Needed: three brackets a year, each to hang one arm under a desktop robot's top plate, indoors. Datum: the plate's centre, underside; x runs out along the arm.

- Three M3 screws come down at (43, 0) and (15, ±17), ending 7 mm below the plate. The neighbouring 120° sectors are taken.
- Hip axis: x 22, 11 mm down, level and square to x. Between arm cheeks 16 mm apart, which rise 6 mm above the axis, sit two nylon bushes, 4.5 × 5 mm, and two 1 mm friction rings.
- At 15° below level the arm stops on two toes, 7.4 mm down at x 41 to 45, 5 mm off centre.
- At 80° it stops on a bridge over an open throat, 17 to 24 mm along the arm, 1.5 mm above the hip line.
- 36 N acts 150 mm along the arm.
- A vertical 1.6 mm wire passes at x 31.6 to 37.3.

Three pieces a year with a lug, pads and nut traps point to printing. I print it solid in ABS on its mounting face, then ream the bush seat in one pass so that both bushes line up.

The lug is 14 mm wide, which leaves 1 mm a side for the rings. Its layers lie across the load. At the lower stop 36 N × 155 mm on its 14 × 22 mm slotted section gives about 5.5 MPa, more at the corners, so the feet get 5 mm radii.

For the 80° stop the lug grows a beak that reaches 23 mm along the arm, 1 mm short of the throat's end. For 15°, two pads 3 mm high stand under the 4.4 mm flange, beside the outer screw.

Hexagonal traps hold M3 lock nuts with a 0.1 mm press. A 3.2 mm slot for the wire runs through the flange and on down the lug's face.

The part in CadQuery (millimetres):

```python
"""Hip bracket. One lobe of the hub. The origin is the middle of the top plate's underside."""

import cadquery as cq
from math import cos, radians, sin, tan

wire_slot_w = 3.2  # for the drive wires of servos that are fitted later
wire_slot_from, wire_slot_to = 28, 39
nut_af = 5.5
nut_hex_h = 2.4
hub_hole_d = 3.4
hub_screws = [(43, 0, 30), (15, 17, 0), (15, -17, 0)]  # of one leg: outward, sideways, and how far the nut is turned
hip_radius = 22
hip_drop = 11  # under the top plate
hip_limits = (15, 80)
bracket_t = 4.4
bracket_w = 43
bracket_shoulder, bracket_tip, bracket_tip_w = 36, 48, 8
bracket_seam = 0.4
bracket_corner_r = 1.5
spare_hole_d, spare_hole_x, spare_hole_y = 2.5, 32, 13
trap_press, trap_lead = 0.1, 0.3  # the nuts are pressed into their traps
lug_w = 14
lug_in, lug_out = 12.5, 9.5  # from the hip axis
lug_corner_r, lug_foot_r = 4, 5
throat_x = 24
bridge_under = 1.5
toe_w = 2.8
toe_spacing = 10
pad_length, pad_h = 5.5, 3
beak_t, beak_play, beak_chamfer = 9, 1, 2.5
beak_root_x, beak_root_r, belly_drop = 13.5, 7, 4  # where the beak swells into the lug
bush_seat_d = 4.47
lead_in = 0.4
headroom = hip_drop - bracket_t  # from the hip axis to the bracket
sides = (1, -1)


def both_sides(half):
    """The corners of an outline that is symmetric about the x axis."""
    return [(x, -y) for x, y in half] + half[::-1]


def wire_slot():
    """The slot of one leg, through top plate and hip bracket."""
    return (
        cq.Workplane("XY")
        .center((wire_slot_from + wire_slot_to) / 2, 0)
        .slot2D(wire_slot_to - wire_slot_from, wire_slot_w)
    )


def lug_outline():
    """The lug seen along the hip axis, which is the origin. Its beak lies under the arm's bridge at the lower stop."""
    tip_x = throat_x - beak_play
    stop = radians(hip_limits[1])
    root, tip, heel = [(x * cos(stop) + z * sin(stop), z * cos(stop) - x * sin(stop)) for x, z in
                       ((beak_root_x, bridge_under), (tip_x, bridge_under), (tip_x - beak_play, bridge_under - beak_t))]
    belly, feet = (lug_out, -belly_drop), [(x, headroom) for x in (-lug_in, lug_out)]
    margin = lug_foot_r + lead_in / 2
    inner, outer = -lug_in - margin, lug_out + margin
    lug = cq.Sketch().polygon([
        feet[0], heel, tip, root, belly, feet[1],
        (outer, headroom), (outer, hip_drop), (inner, hip_drop), (inner, headroom), feet[0],
    ])
    for corners, radius in ((feet, lug_foot_r), ([heel, belly], lug_corner_r), ([root], beak_root_r)):
        for x, z in corners:
            lug = lug.reset().vertices(cq.selectors.NearestToPointSelector((x, z, 0))).fillet(radius)
    return lug.reset()


apex = bracket_seam / 2 / sin(radians(60))
seam_end = apex + bracket_w / 2 / tan(radians(60))
half = [(seam_end, bracket_w / 2), (bracket_shoulder, bracket_w / 2), (bracket_tip, bracket_tip_w / 2)]
bracket = (
    cq.Workplane("XY")
    .polyline([(apex, 0), *both_sides(half)])
    .close()
    .extrude(-bracket_t)
    .edges("|Z")
    .fillet(bracket_corner_r)
    .pushPoints([(x, y) for x, y, turn in hub_screws])
    .hole(hub_hole_d)
    .pushPoints([(spare_hole_x, side * spare_hole_y) for side in sides])
    .hole(spare_hole_d)
)

# Nut traps, each with a flat toward the wire slot or a seam
for x, y, turn in hub_screws:
    bracket = bracket.cut(
        cq.Workplane("XY", origin=(x, y, -bracket_t))
        .transformed(rotate=(0, 0, turn))
        .polygon(6, (nut_af - trap_press) / cos(radians(30)))
        .extrude(nut_hex_h)
    )
bracket = (
    bracket.faces("<Z")
    .edges("%LINE")
    .filter(lambda edge: edge.Length() < nut_af)
    .chamfer(trap_lead)
)

# Pads for the upper stop
bracket = bracket.union(
    cq.Workplane("XY", origin=(hub_screws[0][0], hub_screws[0][1], -bracket_t))
    .rarray(1, toe_spacing, 1, 2)
    .rect(pad_length, toe_w)
    .extrude(-pad_h)
)

# Lug for the hip's bushes, with the beak of the lower stop
bracket = bracket.union(
    cq.Workplane("XZ", origin=(hip_radius, 0, -hip_drop))
    .placeSketch(lug_outline())
    .extrude(lug_w / 2, both=True)
)

# The beak's tip is chamfered to pass the round corners of the arm's throat
tip_z = bracket.val().BoundingBox().zmin
bracket = bracket.cut(
    cq.Workplane("YZ")
    .pushPoints([(side * lug_w / 2, tip_z) for side in sides])
    .polygon(4, 2 * beak_chamfer)
    .extrude(bracket_tip)
)
for plane, side in zip(("ZX", "XZ"), sides):
    bracket = (
        bracket.copyWorkplane(cq.Workplane(plane, origin=(hip_radius, side * lug_w / 2, -hip_drop)))
        .cskHole(bush_seat_d, bush_seat_d + 2 * lead_in, 90, depth=lug_w)
    )

# The wire slot runs on down the lug's face
bracket = bracket.cut(wire_slot().extrude(-hip_drop - throat_x))

result = bracket
```
